Please design the end wall of a roof-shaped steel block that carries two legs of a motion platform. It closes the block's outer end and passes load to a bolted-on stay plate, which leads to two floor anchors.

Measure down from the ridge, on the outer face. Two roof plates, 20 thick, slope 30° to each side. Each has two tabs, 30 wide and 20 long, centred 48 and 170 down the slope. Side walls, 16 thick, have their outer faces at ±205. The base plate is met 235 below the ridge, and this wall leans 30° from upright, its top toward the machine's centre.

The stay plate, 16 thick, bolts on from outside with M16 screws at x = 0 and ±166, at 156.5 and 206.5 below the ridge. Its anchors take about 9 kN of lift. Once the block is welded, a nut behind this wall is hard to reach. Yearly need: 36.

Nuts would be hard to hold inside the welded block, so the wall carries the six M16 threads itself. At 20 mm thick it takes the 19 mm that a 35 mm screw leaves after the stay plate. Nine kilonewtons over six M16 screws is light, so thread length sets the thickness and strength doesn't.

It is laser-cut from S355 as a gable: two slopes of 30°, then upright sides 410 apart. Four notches, 30.8 wide and 20 deep, take the roof plates' tabs, so the wall locates both roof plates for welding. Each notch has a 7 mm round relief in its inner corners.

The lower edge is bevelled by 30°, so that the leaning wall stands flat on the base plate. The centres of the bottom row of threads stay 28.5 mm above that edge on the outer face.

The part in CadQuery (millimetres):

```python
"""Block back. Y = 0 lies 37.5 above the ridge; Z = 0 is the outer face, and Z points into the block."""

import math
import cadquery as cq


def sin(a): return math.sin(math.radians(a))


def cos(a): return math.cos(math.radians(a))


def tan(a): return math.tan(math.radians(a))


def both(*points): return [(side * x, y) for x, y in points for side in ((1, -1) if x else (1,))]


class Roof:
    """A welded block with two sloping seats. Its ridge is radial, and the joint centres lie on its X axis."""

    def __init__(self, half, rise, tilt, slope, fork, t, outer, width, tabs):
        self.half = half  # half the distance between them
        self.rise = rise  # their height over the plate that the block stands on
        self.tilt = tilt  # of the ridge
        self.slope = slope  # of the seats
        self.fork = fork  # from a joint centre to its seat
        self.t = t  # plate thickness
        self.outer = outer  # end of the seats along the ridge, away from the machine's axis
        self.width = width  # from the ridge to the eave, in plan
        self.tabs = tabs  # places of the seats' tabs, down the slope

    @property
    def ridge(self): return -(self.fork - self.half * sin(self.slope)) / cos(self.slope)

    def floor(self, y): return -(self.rise + y * sin(self.tilt)) / cos(self.tilt)


LOWER_Z = 212
FOOT_FORK_H = 105
FOOT_T = 20
BASE_T = 16
BLOCK = Roof(145, LOWER_Z - FOOT_T - BASE_T, 30, 30, FOOT_FORK_H, 20, 120, 205, (48, 170))
TAB_W, TAB_PLAY, TAB_RELIEF_D = 30, 0.4, 7
STAY_BOLTS = both((0, -194), (0, -244), (166, -194), (166, -244))

roof = BLOCK
y = BLOCK.outer
bolts = STAY_BOLTS

eave, bottom = roof.ridge - roof.width * tan(roof.slope), roof.floor(y)
part = (
    cq.Workplane("XY")
    .polyline([
        (0, roof.ridge),
        (-roof.width, eave),
        (-roof.width, bottom),
        (roof.width, bottom),
        (roof.width, eave),
    ])
    .close()
    .extrude(roof.t)
)

# Notches for the seats' tabs, with relieved corners
notch = (
    cq.Workplane("XY")
    .rect(TAB_W + 2 * TAB_PLAY, 2 * roof.t)
    .extrude(roof.t)
    .union(
        cq.Workplane("XY")
        .pushPoints(both((TAB_W / 2, -roof.t)))
        .circle(TAB_RELIEF_D / 2)
        .extrude(roof.t)
    )
)
for side in (1, -1):
    for s in roof.tabs:
        part = part.cut(
            notch.translate((side * s, 0, 0))
            .rotate((0, 0, 0), (0, 0, 1), -side * roof.slope)
            .translate((0, roof.ridge, 0))
        )

# Sloping lower edge, where the back meets the plate under it
under = (
    cq.Workplane("YZ")
    .polyline([
        (bottom, 0),
        (bottom + 2 * roof.t * tan(roof.tilt), 2 * roof.t),
        (bottom, 2 * roof.t),
    ])
    .close()
    .extrude(2 * roof.width, both=True)
)
part = part.cut(under)

# Stay bolts
part = part.cut(cq.Workplane("XY").pushPoints(bolts).circle(16 / 2).extrude(roof.t))

result = part
```
